Requirements for the nut that holds a vehicle's axle stub in a splined gear. Datum: the end face of the gear's nose.

- The stub has an M18 x 1.5 thread. It lies deep inside the nose and does not reach the end face.
- The nose is bored 32 mm wide and 32 mm deep. Its mouth opens to 35 mm in a cone of 30° to the axis, which centres and stops the nut.
- The nut is tightened through a 55 mm hole in a cover that ends 10 mm beyond the nose. A flat cap then closes the hole, so nothing may stand out of it.
- The nut turns with the axle, up to 1,000 rpm, and sees damp and some mud when the cap is off.
- Quantity: 4,800 a year.

The thread lies out of reach of an ordinary nut, so this one has a sleeve: 30 mm across and 28 mm long, with the thread tapped right through. It reaches about 27 mm into the bore, stops short of the floor, and has 1 mm of room all round.

A cone of the nose's own angle joins sleeve to head. It is 35.6 mm at its widest, slightly more than the mouth, so the nut seats on the cone and the head stays 0.5 mm clear of the end face.

The head is 36 mm across flats and 8 mm high. It ends 8.5 mm beyond the nose, 1.5 mm inside the hole. Its corners measure 41.6 mm, which leaves 6.7 mm all round for a socket.

I make it from C45 hexagon bar, so the flats need no milling. It is turned, tapped and parted off, then zinc plated against damp.

Nothing in the nut's form keeps it from working loose as the axle turns. Its thread must be clean and set with thread locker each time it is fitted.

The model, in CadQuery:

```python
"""Axle nut. Z = 0 is the underside of its head, 0.5 mm outside the nose's end face once seated, and Z points out of the nose."""

from math import cos, pi, radians, tan
import cadquery as cq

EDGE = 1
NUT_SEAT_ANGLE = 30
NUT_THREAD, NUT_PITCH = 18, 1.5  # ISO metric fine M18 x 1.5, for the CV stub
NUT_FLATS, NUT_HEAD, NUT_CONE_D, NUT_SLEEVE_D, NUT_SLEEVE = 36, 8, 35.6, 30, 28

LEAD = 2 * EDGE
NUT_CORNER = NUT_FLATS / 2 / cos(pi / 6) + EDGE / 2
NUT_PROFILE = [
    (NUT_FLATS / 2 - EDGE / 2, NUT_HEAD), (NUT_CORNER, NUT_HEAD - LEAD), (NUT_CORNER, 0), (NUT_CONE_D / 2, 0),
    (NUT_SLEEVE_D / 2, -(NUT_CONE_D - NUT_SLEEVE_D) / 2 / tan(radians(NUT_SEAT_ANGLE))),
    (NUT_SLEEVE_D / 2, EDGE - NUT_SLEEVE), (NUT_SLEEVE_D / 2 - EDGE / 2, -NUT_SLEEVE)]

hexagon = cq.Workplane("XY").polygon(6, NUT_FLATS / cos(pi / 6)).extrude(NUT_SLEEVE, both=True)

nut = (
    cq.Workplane("XZ")
    .polyline([(0, NUT_HEAD), *NUT_PROFILE, (0, -NUT_SLEEVE)])
    .close()
    .revolve(360, (0, 0, 0), (0, 1, 0))
    .intersect(hexagon)
    .faces(">Z")
    .workplane(origin=(0, 0, NUT_HEAD))
    .hole(NUT_THREAD)
    .edges("%CIRCLE")
    .edges(cq.selectors.RadiusNthSelector(0))
    .chamfer(NUT_PITCH / 2)
)

result = nut
```
